A toy puppy's rigid left hind leg is also the gear case of its driven wheel. This part closes it from outside and supports the free ends of six steel pins that stand in the inner half.

Datum: hip axis (toward tail, up); depth outward from the puppy's middle, in mm. The inner half meets it at depth 44.
- Wheel axle, 2 across, at (9.8, −69), tip at 53. Wheel and gear reach 51.0 and have 0.5 of play inboard; the tyre is 22 × 8, centred on depth 44.
- Gear pins, 1.5 across, with gear tops and pin tips at: (5.0, −14.9) 49.1, 51.8; (9.9, −23.8) 52.2, 54.5; (13.8, −31.8), (15.6, −44.2) and (14.9, −56.8), each 50.8, 53.9.
- The gears must keep their centre distances although the two halves may shrink differently.
- A motor stall puts up to 12 N on a pin's tip.
- The inner half has a screw boss on the hip axis, 4.2 across and ending at 50.5. Its sockets, 4.45 across, seat this half's other two screw bosses at depths 40 and 40.5, and take 2 mm screws from inside, at (22.1, −37.5) and (−3.6, −65).
- Trim: a disc, 15.4 across, is glued on at the knee, 9 behind the hip axis and 25 below it, at depth 55.6. It fits round a bar of 8 × 2 and has two pegs, 1.92 across and 2.4 long, 5 from its middle. A cap over the hip has two upright pegs, 2.2 across, caught in the seam 6 before the hip axis and 1 behind it.
- Keep hair out.

100,000 a year.

Six pins must enter this half at once, in a moulding that won't shrink exactly like its mate. That decides the inside.

Of the pins, the axle alone gets a round hole, 2.05 mm, and locates the half. The five gear pins enter blind slots, 1.55 mm wide and 0.4 mm longer, all pointing at the axle. Shrinkage moves the pins along those lines, where they are free. The teeth push the three idlers' pins mostly across the lines, where they are held. Every mouth has a lead-in, so the half drops on by hand.

The well for the boss on the hip axis is round too, but loose, and leaves the locating to the axle. It lies 70 mm from the axle. A 4.45 mm well, with 0.125 mm to spare each way, would bind once the halves' shrinkage differs by 0.18%; ABS can differ by 0.3%, which is 0.21 mm there. So the well is 4.7 mm and the screw's hole in it 2.5 mm: boss, screw and screw head each have at least 0.24 mm to spare each way.

Each slot sits in a 3.5 mm boss that ends 0.2 mm above its gear and keeps it on its pin. At an idler the lead-in leaves about 1.5 × 2.5 mm to bear on, where 12 N is 3.2 MPa.

The piece is injection moulded in ABS with 1.5 mm walls, 1.2 mm round the wheel's gear. Once the trim's pegs fill their holes, it is closed except for the tyre's slot, 0.5 mm clear all round, so little hair gets in. One screw enters from outside on the hip axis; two bosses take the others from inside.

CAD program (FreeCAD, mm):

```python
"""Left hind outer."""

import math
import FreeCAD as App
import Part
from FreeCAD import Vector

DRAFT = 1.2  # shells, degrees
CORE_DRAFT = 0.6  # bosses, ribs and wells
LEG_WALL = 1.5
LIP = 1.2  # height of the tongue along a seam
RELIEF = 0.45  # depth of the moulded panel lines
FAR = 80  # reaches through any wall
SMALL_SCREW = (2, 1.6, 4.2, 4.3)
SPIGOT, SEAT = 1, 1.5  # a boss enters its mate by SPIGOT; SEAT lies under the head
PILOT = 7.2
LEAD_IN = 0.4
HIP = (87, 80)
HIND = [(*row, row[-1]) for row in [
    (-74, 5, 25, 10, 12, 3), (-62, 5, 25, 10, 12, 3), (-52, 5, 25, 10.5, 11, 3.2), (-44, 5, 25, 10.5, 11, 3.2), (-36, 2, 29, 11, 12, 3.2), (-28, -1, 25, 11, 11, 3),
    (-20, -10, 23, 15, 11.5, 3), (-12, -21, 22, 22, 12.5, 3), (-1, -22, 22, 27, 13, 3), (10, -19, 18, 30, 9.5, 2.5), (18.3, -9, 7, 30, 4, 2.5), (18.3, -4, 2, 3, 2.6, 2.5)]]
HIND_SEAM = 44
BARREL = 5.6
BARREL_D = 20
CHEEK_FLARE = (23.2, 18.6)
DISC_D, DISC_T, DISC_SEAT, DISC_BAR, DISC_PEGS, DISC_TURN = 15.4, 1.3, 55.6, (8, 2), 5, 8
HIND_KNEE, HIND_BARREL = (9, -25), (9.5, -29)
HIND_LINES = [(-5, 9, -28.6), (-5, 35, -39.2)]  # where thigh, knee and shin seem to part: from, to, level
HIND_STRIPE = [(10, 6), (14.8, -4), (13, -14)]
STRIPE_W = 1.6
HIND_PAW, HIND_SOLE = (6, -70), -69.6
TOES = [(15.6, 0), (15.2, 3.5), (13.9, 6.3), (12.6, 7.5), (12.2, 10.5), (10.6, 14.3), (7.6, 17)]  # radius, from the paw's middle
SOLE_BEVEL = (0.94, 20)  # the sole is this share of the paw's outline, and the bevel round it points at a spot this far below
HIND_SCREWS = [((22.1, -37.5), 40), ((-3.6, -65), 40.5)]  # and where their bosses end
CROWN_JOINT = 50.5  # the screw on the axis of each leg
CROWN_PLAY = 0.5  # on the diameters of its boss and thread, which lie far from the wheel's axle and must not bind as the halves shrink
PATCH_PEGS = (-6, 1)
PATCH_PEG = 2.2
TYRE_D = 22
TYRE_W = 8
CHEEK_D = 18.5
CHEEK = 10.2
AXLE_D = 2
HIND_AXLE = 18
MODULE = 0.5
SHIFT = 0.3
BACKLASH = 0.03
MOTOR_TEETH = 9
PINION = 10
WHEEL = 30
IDLER = 25
AXLE_GEAR = 28
FACE = 2.5
PINION_FACE = 4.5
PIN_D = 1.5
PIN_L = 12
PIN_PLAY = 0.05
SLOT_PLAY = 0.4  # the wheel's axle locates the halves; the gear pins enter slots that point at it, and are so much longer than wide
LEG_MOTOR, LEG_MOTOR_FACE = (0, -6.3), 39
LEG_TRAIN = [(MOTOR_TEETH, WHEEL, -60), (PINION, WHEEL, -61), (PINION, IDLER, -64), (IDLER, IDLER, -82), (IDLER, IDLER, -93)]  # driver, driven, bearing
LEG_LEVELS = [42.1, 45.2, 48.3, 48.3, 48.3]  # where each gear of the leg begins
UP = Vector(0, 0, 1)


def polar(at, r, angle):
    return at[0] + r * math.cos(math.radians(angle)), at[1] + r * math.sin(math.radians(angle))


def slope(degrees):
    return math.tan(math.radians(degrees))


def centres(driver, driven, module=MODULE):
    return module * ((driver + driven) / 2 + SHIFT * (min(driver, driven) <= PINION)) + BACKLASH


def meshed(turn, driver, driven, bearing):
    """How the next gear is turned so that a gap meets the tooth."""
    return bearing + 180 + 180 / driven + (bearing - turn) * driver / driven


def train(start, turn, stages):
    shafts = [(start, turn)]
    for driver, driven, bearing in stages:
        shafts.append((polar(shafts[-1][0], centres(driver, driven), bearing), meshed(shafts[-1][1], driver, driven, bearing)))
    return shafts


LAST_IDLER = train(LEG_MOTOR, 0, LEG_TRAIN)[-1][0]
AXLE_BEARING = -180 - math.degrees(math.asin((TYRE_D / 2 - HIP[1] - LAST_IDLER[1]) / centres(IDLER, AXLE_GEAR)))
LEG_SHAFTS = train(LEG_MOTOR, 0, [*LEG_TRAIN, (IDLER, AXLE_GEAR, AXLE_BEARING)])  # motor, two compound gears, three idlers, wheel
HIND_AXLE_AT = LEG_SHAFTS[-1][0]


def post(at, d, z0, z1, grow=0.0):
    """A round post from z0 to z1, its seam edge turned to the y axis."""
    foot, way, high = Vector(at[0], at[1], z0), Vector(0, 0, z1 - z0), abs(z1 - z0)
    if grow:
        solid = Part.makeCone(d / 2, d / 2 + high * slope(grow), high, foot, way)
    else:
        solid = Part.makeCylinder(d / 2, high, foot, way)
    return solid.rotated(foot, UP, 90)


def block(x0, x1, y0, y1, z0, z1):
    return Part.makeBox(x1 - x0, y1 - y0, z1 - z0, Vector(x0, y0, z0))


def stripe(points, wide, z0, z1):
    """A band along the clockwise arc through three points."""
    first, middle, last = [Vector(x, y, z0) for x, y in points]
    centre = Part.Circle(first, middle, last).Center
    a, b, c = [(p - centre).normalize() * (wide / 2) for p in (first, middle, last)]
    arcs = [Part.Arc(first + a, middle + b, last + c), Part.Arc(last + c, last + c.cross(UP), last - c),
            Part.Arc(last - c, middle - b, first - a), Part.Arc(first - a, first - a.cross(UP), first + a)]
    return Part.Face(Part.Wire([arc.toShape() for arc in arcs])).extrude(Vector(0, 0, z1 - z0))


def flat(at, facing, seam, lean=DRAFT):
    """All that lies beyond a drafted flat across the seam, through at, that faces this many degrees from x."""
    beyond = block(0, 100, -150, 150, -100, 100)
    beyond.Placement = App.Placement(Vector(at[0], at[1], seam), App.Rotation(UP, facing) * App.Rotation(Vector(0, 1, 0), -lean))
    return beyond


def turned(profile, arc=360):
    """A polygon of (radius, z) turned about z."""
    points = [Vector(0, r, z) for r, z in profile]
    return Part.Face(Part.makePolygon(points + points[:1])).revolve(Vector(0, 0, 0), UP, arc)


def sums(lengths):
    """The running total, from 0."""
    run = [0]
    for length in lengths:
        run.append(run[-1] + length)
    return run


def passed(run, here):
    """The last place in a running total that is not beyond here."""
    return sum(s <= here for s in run) - 1


def steered(rows, sections):
    """Sections at even steps along the smooth curves that the rows steer."""
    spans, fine = len(rows) - 3, []
    knots = [0] * 3 + list(range(spans + 1)) + [spans] * 3
    for step in range(401):
        u = spans * step / 400
        first = min(int(u), spans - 1)
        blend = rows[first:first + 4]
        for level in (1, 2, 3):
            shares = [(u - knots[first + k + level]) / (knots[first + k + 4] - knots[first + k + level]) for k in range(4 - level)]
            blend = [[p + (q - p) * share for p, q in zip(a, b)] for share, a, b in zip(shares, blend, blend[1:])]
        fine.append(blend[0])
    run = sums(math.hypot(b[0] - a[0], max(abs(q - p) for p, q in zip(a[1:5], b[1:5]))) for a, b in zip(fine, fine[1:]))
    for k in range(sections):
        here = run[-1] * k / (sections - 1)
        i = min(passed(run, here), 399)
        rate = [q - p for p, q in zip(fine[i], fine[i + 1])]
        yield [p + r * (here - run[i]) / (run[i + 1] - run[i]) for p, r in zip(fine[i], rate)], rate


def shrunk(row, rate, inset):
    """The section that lies inset under the skin."""
    normals = [Vector(-out * r, rate[0], 0).normalize() for out, r in zip((-1, 1, 1, 1), rate[1:5])]
    along = inset * sum(n.x for n in normals) / 4
    across = [(inset - along * n.x) / max(n.y, 0.3) for n in normals]
    return [row[0] - along, row[1] + across[0], row[2] - across[1], row[3] - across[2], row[4] - across[3], *row[5:]]


def spline(points, first, last):
    """The smooth cubic that passes the points at even steps, with these speeds at its ends."""
    spans = len(points) - 1
    speeds, shares = [first], [0]
    for k in range(1, spans):
        shares.append(1 / (4 - shares[-1]))
        speeds.append(((points[k + 1] - points[k - 1]) * 3 - speeds[-1]) * shares[-1])
    speeds.append(last)
    for k in range(spans - 1, 0, -1):
        speeds[k] = speeds[k] - speeds[k + 1] * shares[k]
    poles = [points[0], points[0] + first * (1 / 3)]
    for k in range(1, spans):
        poles.append(points[k] * 2 - points[k + 1] + (speeds[k] * 2 + speeds[k + 1]) * (1 / 3))
    poles += [points[-1] - last * (1 / 3), points[-1]]
    curve = Part.BSplineCurve()
    curve.buildFromPolesMultsKnots(poles, [4] + [1] * (spans - 1) + [4], [float(k) for k in range(spans + 1)], False, 3)
    return curve.toShape()


def arch(row, leans, seam):
    """The outer side of a section, drafted from the seam by leans, along and across, carried on past the seam and closed there."""
    t, a0, a1 = row[:3]
    reach, power = row[4], row[6]
    wide, (along, lean) = (a1 - a0) / 2, leans
    fine = []
    for k in range(401):
        r = math.sin(k * math.pi / 400) ** (2 / power) if 0 < k < 400 else 0
        c = math.cos(k * math.pi / 400)
        fine.append(Vector((wide - lean * reach * r) * math.copysign(abs(c) ** (2 / power), c), reach * r, 0))
    run = sums((b - a).Length for a, b in zip(fine, fine[1:]))
    step = run[-1] / 12
    points = [fine[0]]
    for k in range(1, 12):
        i = passed(run, step * k)
        points.append(fine[i] + (fine[i + 1] - fine[i]) * ((step * k - run[i]) / (run[i + 1] - run[i])))
    points.append(fine[-1])
    down = max(step, LIP + 0.4)
    points = [Vector(wide + lean * down, -down, 0), *points, Vector(-wide - lean * down, -down, 0)]
    points = [Vector(a0 + wide + p.x, t - along * p.y, seam + p.y) for p in points]
    edge = spline(points, Vector(-lean, -along, 1) * step, Vector(-lean, along, -1) * step)
    return Part.Wire([edge, Part.makeLine(points[-1], points[0])])


def skin(rows, inset, seam, sections=30):
    """The smooth solid that the rows steer, inset under its surface; the outer side of the seam and a little more."""
    wires = []
    for row, rate in steered(rows, sections):
        outward = Vector((rate[1] - rate[2]) / 2, rate[0], 0).normalize()
        leans = (slope(DRAFT) * outward.x, slope(DRAFT) * outward.y)
        wires.append(arch(shrunk(row, rate, inset), leans, seam))
    return Part.makeLoft(wires, True, False, False, 8)


def hollow(form, wall, seam, inside):
    """One half shell of a form, with bosses and ribs that end on its wall."""
    # the slab holds the feet of the bosses that stand proud of the seam
    slab = block(-200, 200, -200, 200, seam - 10, seam - 1)
    room = form(wall).fuse(block(-250, 250, -250, 250, seam - 20, seam)).cut(inside)
    return form(0).fuse(slab).cut(room)


def boss(at, screw, z):
    return post(at, screw[2], z, z + FAR, CORE_DRAFT)


def pilot(at, screw, z, deep=PILOT):
    hole = turned([(0, -0.1), (screw[1] / 2 + 0.4, -0.1), (screw[1] / 2 + 0.03, 0.3),
                   (screw[1] / 2 + 0.03 - deep * slope(CORE_DRAFT), deep), (0, deep)])
    return hole.translated(Vector(at[0], at[1], z))


def pin_profile(d, deep):
    return [(0, -0.1), (d / 2 + LEAD_IN + 0.1, -0.1), (d / 2, LEAD_IN), (d / 2, deep), (0, deep)]


def pin_hole(at, d, z, deep):
    """A blind hole with a lead-in."""
    return turned(pin_profile(d, deep)).translated(Vector(at[0], at[1], z))


def slot(profile, long, at, z, angle):
    """A polygon of (radius, z) turned about both ends of a line this long, and drawn along it."""
    near = turned(profile, 180).translated(Vector(-long / 2, 0, 0))
    far = near.rotated(Vector(0, 0, 0), UP, 180)
    side = profile[1:-1]
    outline = [Vector(-long / 2, r, h) for r, h in side] + [Vector(-long / 2, -r, h) for r, h in reversed(side)]
    middle = Part.Face(Part.makePolygon(outline + outline[:1])).extrude(Vector(long, 0, 0))
    room = middle.fuse([near, far]).removeSplitter()
    return room.rotated(Vector(0, 0, 0), UP, angle).translated(Vector(at[0], at[1], z))


def pin_slot(at, d, z, deep, toward):
    """A blind slot above z, with a lead-in. Close across and free along the line to the locating pin, so that two mouldings may shrink differently"""
    angle = math.degrees(math.atan2(toward[1] - at[1], toward[0] - at[0]))
    return slot(pin_profile(d, deep), SLOT_PLAY, at, z, angle)


def tube(at, screw, z):
    return post(at, screw[3] + 2.3, z - SPIGOT, z + FAR, CORE_DRAFT)


def well(at, screw, z, boss_play=0.25, screw_play=0.3):
    return [post(at, screw[2] + boss_play, z, z - (SPIGOT + 0.1)), post(at, screw[0] + screw_play, z - 1, z + SEAT + 1),
            post(at, screw[3], z + SEAT, z + FAR, CORE_DRAFT)]


def toes(at, inset, sole):
    last = len(TOES) - 1
    points = [Vector(r - inset * (1.05 if k < last else 0.8), 0, z - inset * (0.4 if k < last else 1) * bool(k)) for k, (r, z) in enumerate(TOES)]
    corners = [points[-1], Vector(0, 0, points[-1].z), Vector(0, 0, -2), points[0] + Vector(0.05, 0, -2), points[0]]
    low, high = Part.BSplineCurve(), Part.BSplineCurve()
    low.interpolate(Points=points[:4], InitialTangent=Vector(-0.03, 0, 1), FinalTangent=Vector(-1, 0, 0.8))
    high.interpolate(Points=points[3:], InitialTangent=Vector(-0.04, 0, 1), FinalTangent=Vector(-1, 0, 0.75))
    outline = Part.Wire([low.toShape(), high.toShape(), *(Part.makeLine(a, b) for a, b in zip(corners, corners[1:]))])
    share, deep = SOLE_BEVEL
    ends = []
    for k in (0.75, 2):
        end = outline.copy()
        end.scale(k * share, Vector(0, 0, 0))
        end.translate(Vector(0, deep * (k - 1), 0))
        ends.append(end)
    bevel = Part.makeLoft(ends, True, True)
    bevel = bevel.fuse(bevel.mirror(Vector(0, 0, 0), Vector(1, 0, 0))).removeSplitter()
    paw = Part.Face(outline).revolve(Vector(0, 0, 0), UP, 360)
    paw = paw.rotated(Vector(0, 0, 0), UP, -90).translated(Vector(at[0], at[1], 0))
    return paw.common(bevel.translated(Vector(at[0], sole + inset, 0)))


def cheek(at, reach, inset):
    """The round boss of a knee."""
    big, small = (d / 2 - inset for d in CHEEK_FLARE)
    knee = turned([(0, -2), (big + 0.05, -2), (big - 0.25, reach - 4 - inset / 3), (small + 0.3 * inset, reach - inset), (0, reach - inset)])
    return knee.translated(Vector(at[0], at[1], 0))


def disc_bar(at):
    long, wide = DISC_BAR
    high = DISC_T + 0.3
    return slot([(0, 0), (wide / 2, 0), (wide / 2, high), (0, high)], long - wide, at, DISC_SEAT - 0.3, DISC_TURN)


def disc_holes(at):
    return [post(polar(at, DISC_PEGS, DISC_TURN + angle), 2, DISC_SEAT - 2.6, DISC_SEAT + 1) for angle in (90, 270)]


def patch_pegs(seam, d):
    peg = post((0, 0), d, 14.5, 25, CORE_DRAFT).rotated(Vector(0, 0, 0), Vector(1, 0, 0), -90)
    return [peg.translated(Vector(x, 0, seam)) for x in PATCH_PEGS]


def hind_form(inset):
    seam = Vector(0, 0, HIND_SEAM)
    barrel = post(HIND_BARREL, BARREL_D + 2 - 2 * inset, -2, BARREL - inset, -DRAFT)
    bulges = [toes(HIND_PAW, inset, HIND_SOLE), cheek(HIND_KNEE, DISC_SEAT - HIND_SEAM, inset), barrel]
    leg = skin(HIND, inset, HIND_SEAM).fuse([part.translated(seam) for part in bulges])
    cover = post(HIND_AXLE_AT, CHEEK_D - 1.6 * inset, -2, CHEEK - inset, -DRAFT)  # over the wheel's gear
    return leg.cut(flat((0, HIND_SOLE + inset), -90, HIND_SEAM)).fuse(cover.translated(seam))


def hind_lines(relief):
    knee = post(HIND_KNEE, CHEEK_FLARE[0] + 0.6, 0, FAR)
    return [block(x0, x1, level - 0.5, level + 0.5, HIND_SEAM - 1, HIND_SEAM + 14).cut([relief, knee]) for x0, x1, level in HIND_LINES]


def tyre_slot():
    return post(HIND_AXLE_AT, TYRE_D + 1, HIND_SEAM + TYRE_W / 2 + 0.5, HIND_SEAM - 3, CORE_DRAFT)


LEG_PINS = [(at, level, FACE + PINION_FACE * (k < 2), (LEG_MOTOR_FACE + 0.8, 42.5, 41.9, 41.9, 41.9)[k]) for k,
            ((at, _), level) in enumerate(zip(LEG_SHAFTS[1:], LEG_LEVELS))]  # place, level, length of hub, pin's foot
PIN_BOSS, AXLE_BOSS = 3.5, 4.6
WHEEL_ENDS = (HIND_SEAM - TYRE_W / 2 - 0.2, LEG_LEVELS[-1] + FACE)


def make_left_hind_outer():
    pillars = [tube((0, 0), SMALL_SCREW, CROWN_JOINT), *(boss(at, SMALL_SCREW, z) for at, z in HIND_SCREWS),
               post(HIND_AXLE_AT, AXLE_BOSS, WHEEL_ENDS[1] + 0.2, FAR, CORE_DRAFT),
               *(post(at, PIN_BOSS, level + long + 0.2, FAR, CORE_DRAFT) for at, level, long, _ in LEG_PINS)]
    relief = hind_form(RELIEF)
    leg = hollow(hind_form, LEG_WALL, HIND_SEAM, pillars)
    leg = leg.cut([*hind_lines(relief), stripe(HIND_STRIPE, STRIPE_W, HIND_SEAM + 2, FAR).cut(relief)])
    leg = leg.cut([tyre_slot(), post(HIND_KNEE, DISC_D + 0.3, DISC_SEAT, FAR), *patch_pegs(HIND_SEAM, PATCH_PEG + 0.1)])
    leg = leg.fuse(disc_bar(HIND_KNEE))
    leg = leg.cut([*well((0, 0), SMALL_SCREW, CROWN_JOINT, CROWN_PLAY, CROWN_PLAY), *(pilot(at, SMALL_SCREW, z) for at, z in HIND_SCREWS), *disc_holes(HIND_KNEE),
                   pin_hole(HIND_AXLE_AT, AXLE_D + PIN_PLAY, WHEEL_ENDS[1] + 0.2, HIND_SEAM + HIND_AXLE / 2 - WHEEL_ENDS[1] - 0.1),
                   *(pin_slot(at, PIN_D + PIN_PLAY, level + long + 0.2, foot + PIN_L - level - long - 0.1, HIND_AXLE_AT) for at, level, long, foot in LEG_PINS)])
    return leg.removeSplitter()


result = make_left_hind_outer()
Part.show(result)
```
